A webbing strap crosses the tail of a drone's liquid tank. Each end needs a fixing point at an existing bolt.

Datum: the axis of that upright M5 bolt; x points away from the tank, y forwards.

- The piece lies on a flat bracket and is held under the bolt's lock nut, 8 mm across flats.
- Strap: 20 mm wide, 2 mm thick, with a sewn loop. Its middle lies at y = -24, and it rises from x = -12.
- The tank's wall stands at x = -17, a leg at x = 14.
- Pull: 100 N, nearly straight up, tightened by hand.
- Edges must not chafe the webbing.
- Left and right side use the same piece. 600 a year, in spray and fertiliser.

Webbing clamped under a nut would creep and let the bolt go slack, so a flat metal tab goes under the nut and carries the strap beside it.

It is 2 mm stainless 304, 19 x 47 mm, cut by laser. Being flat, it can be turned over for the other side. Tumbling rounds the edges that the webbing touches.

A slot of 4 x 22 mm takes the 20 mm strap and leaves a bar 5 mm wide for the loop, from x = -12 to -7. This keeps the loop clear of the tank's wall.

The pull acts 24 mm from the bolt and bends the tab upwards. At the nut's edge, 4 mm from the bolt's axis, the lever is 20 mm: 100 x 20 / 12.7 mm³ = 157 MPa, below the roughly 215 MPa at which 304 yields.

The bolt's hole is 5.5 mm.

The model, in build123d:

```python
"""Strap anchor. The tank's bolt lies at the origin."""

from build123d import *

CLEAR = {3: 3.4, 4: 4.5, 5: 5.5, 6: 6.6}  # clearance holes
LEG_Y = 88
EAR_BOLT = 193
STRAP_Y = -112
ANCHOR_T, ANCHOR_X, ANCHOR_BAR, ANCHOR_SLOT = 2, 181, 5, (4, 22)  # the strap's ends are sewn round the bars of two such anchors


def outline(points, inset=0, blend=0):
    """A flat face through the points, set in and with its corners blended."""
    area = sum(a[0] * b[1] - a[1] * b[0] for a, b in zip(points, points[1:] + points[:1]))
    points = points if area > 0 else points[::-1]
    corners = []
    for a, b, c in zip(points[-1:] + points, points, points[1:] + points[:1]):
        u, v = (Vector(b) - Vector(a)).normalized(), (Vector(c) - Vector(b)).normalized()
        corners.append(Vector(b) + Vector(-u.Y - v.Y, u.X + v.X) * (inset / (1 + u.dot(v))))
    face = Face(Wire.make_polygon(corners))
    return face.fillet_2d(blend, face.vertices()) if blend else face


bar, y, end = ANCHOR_X - EAR_BOLT, STRAP_Y + LEG_Y, ANCHOR_SLOT[1] / 2 + ANCHOR_BAR
with BuildPart() as anchor:
    with BuildSketch():
        add(outline([(bar, y - end), (7, y - end), (7, 7), (bar, 7)], blend=3))
        Circle(CLEAR[5] / 2, mode=Mode.SUBTRACT)
        with Locations((bar + ANCHOR_BAR + ANCHOR_SLOT[0] / 2, y)):
            RectangleRounded(*ANCHOR_SLOT, 1, mode=Mode.SUBTRACT)
    extrude(amount=ANCHOR_T)

result = anchor.part
```
